A saw blows air at its cut through a port in a wall inside the housing. The user moves a slide on the outside; the shutter is the inner part that opens and closes the port.

Datum: the port's middle, on the wall's underside.
- Port: 3.5 mm front to back, 10 mm across.
- Travel: 4 mm forward to open.
- Slide's stem: when shut, 9.25 mm behind; 2 mm thick front to back, 4 high, centred 4.2 below. It enters from the left and ends 16 mm out. A barb stands 0.6 mm off its front, with its catching face 18 mm out.
- Housing side: 20 mm out on the left, 8.2 on the right.
- Ledges below: 3.6 mm down on the left, 1.85 on the right.
- Ridge under the wall: 3.25 mm ahead, 0.9 deep, 45° flanks, from 16 mm out.

It must snap on to the stem and stay open or shut, moving at about 4 N. Dusty air. 100,000 a year.

One acetal moulding can be valve, snap and detent, because acetal slides well and bears repeated bending.

The valve is a plate 15 x 16 x 1.5 mm. Its 3.5 x 10 mm window stands 4 mm behind the port when shut, so the full travel brings them into line.

Legs reach out to the left and hold the stem in a 2.1 mm gap. One of them is a spring 1.3 mm thick with a hook. The barb bends it 0.55 mm on the way in, a strain of about 2%, and then catches behind it.

A finger, 3 mm wide and 1.3 thick, carries a nub that overlaps the ridge by 0.6 mm. Bent over 10 mm, it presses with about 2.7 N. On 45° flanks with a friction of 0.2, that makes 4 N to slide. The strain is 1.2%. The nub rests 2 mm behind the ridge when shut and 2 mm ahead of it when open.

The part in FreeCAD (millimetres):

```python
"""Shutter, in its shut place. x runs to the rear, y to the right and z up; the brief's datum is at (73.75, 0, 45.7)."""

import FreeCAD as App
import Part
from FreeCAD import Vector

WALL = 2.5
SLIDE_AT, SLIDE_FACE, SLIDE_TRAVEL, BARB = (83, 41.5), 22.5, 4, 4.6
SHUTTER_X, SHUTTER_Z, SHUTTER_HALF, SHUTTER_FOOT, PORT_X, PORT_HALF = (71, 86), (44, 45.5), 8, 42.3, (72, 75.5), 5
NUB_X = 72.5
NUB_RISE = 0.9


def tooth(x, root, tip):
    """The section of the shutter's nub, or of the ridge that it rides over."""
    flank = abs(tip - root)
    return [(x - 0.6 - flank, root), (x + 0.6 + flank, root), (x + 0.6, tip), (x - 0.6, tip)]


def prism(points, direction):
    """A closed outline through the points, extruded along direction."""
    return Part.Face(Part.makePolygon(points + points[:1])).extrude(direction)


x, wall, (low, high) = SLIDE_AT[0], WALL - SLIDE_FACE + 0.1, SHUTTER_Z
hook, root, back = BARB - SLIDE_FACE - 0.2, wall + 9, SHUTTER_X[1]
legs = [(x - 7, 1 - SHUTTER_HALF), (x - 7, wall), (x - 4.5, wall), (x - 4.5, root), (x - 3.1, root), (x - 3.1, wall), (x - 1.5, wall), (x - 1.05, wall + 0.9), (x - 1.05, hook),
        (x - 1.8, hook), (x - 1.8, root), (x + 1.05, root), (x + 1.05, wall), (back, wall), (back, 1 - SHUTTER_HALF)]

plate = Part.makeBox(SHUTTER_X[1] - SHUTTER_X[0], 2 * SHUTTER_HALF, high - low, Vector(SHUTTER_X[0], -SHUTTER_HALF, low))
corners = [e for e in plate.Edges if abs(e.Vertexes[0].Z - e.Vertexes[1].Z) > 0.01]
plate = plate.makeFillet(0.5, corners)

# legs: they grip the slide's stem, and their ends run on the housing's left side
grip = prism([Vector(px, py, SHUTTER_FOOT) for px, py in legs], Vector(0, 0, high - 0.2 - SHUTTER_FOOT))

# spring finger
finger = Part.makeBox(3, 2 - SHUTTER_HALF - (wall + 0.9), 1.3, Vector(NUB_X - 1.5, wall + 0.9, low - 0.8))

# nub
nub = prism(
    [Vector(px, wall + 2.9, pz) for px, pz in tooth(NUB_X, low + 0.5, low + 0.5 + NUB_RISE)],
    Vector(0, -2, 0),
)

# window, which comes under the port when open
window = Part.makeBox(PORT_X[1] - PORT_X[0], 2 * PORT_HALF, 6, Vector(PORT_X[0] + SLIDE_TRAVEL, -PORT_HALF, 40))

shutter = plate.fuse(grip).fuse(finger).fuse(nub).cut(window).removeSplitter()

result = shutter
Part.show(result)
```
